Four vertical guides keep the lifting frame of a towed soil-survey platform in line while soil drags on its tools. Take the top of the chassis rail as zero. The guide stands there in a 6 mm locating plate, passes a second such plate at 404 to 410 mm and a box tube at 410 to 470 mm, and is covered by a cap at 470 mm. A plastic-lined slider, 79 mm long, travels between 13 and 392 mm. All bores are made to suit the guide, up to 45 mm across. At worst one guide takes 4.2 kN sideways. Dust, mud and rain reach it, and it must be replaceable from above. Yearly need: four.

This is a beam and a bearing surface at once. Between the locating plates it spans 398 mm. With 4.2 kN in the middle, a 40 mm round sees 4.2 x 398 / 4 = 418 N m, or 67 MPa, and bends by 0.2 mm.

Ground and hardened shaft steel comes with the finish that a plastic bush wants, so the surface needs no machining. Chrome keeps rust from roughening it.

The rod is plain from end to end, with no shoulder, thread or cross hole, so it drops in from above and lifts out the same way once the roof, whose braces stand over it, is off. It is sawn to 469.8 mm, which leaves 0.2 mm under the cap. A lead-in of 0.6 mm is ground on each end, so that it enters the plates and the bush without scraping them.

The model, in CadQuery:

```python
"""Guide rod."""

import cadquery as cq

FRAME_TOP = 865
PORTAL_TOP = 1335
ROD_D = 40


result = (
    cq.Workplane("XY")
    .circle(ROD_D / 2)
    .extrude(PORTAL_TOP - FRAME_TOP - 0.2)
    .faces("<Z or >Z")
    .edges()
    .chamfer(0.6)
)
```
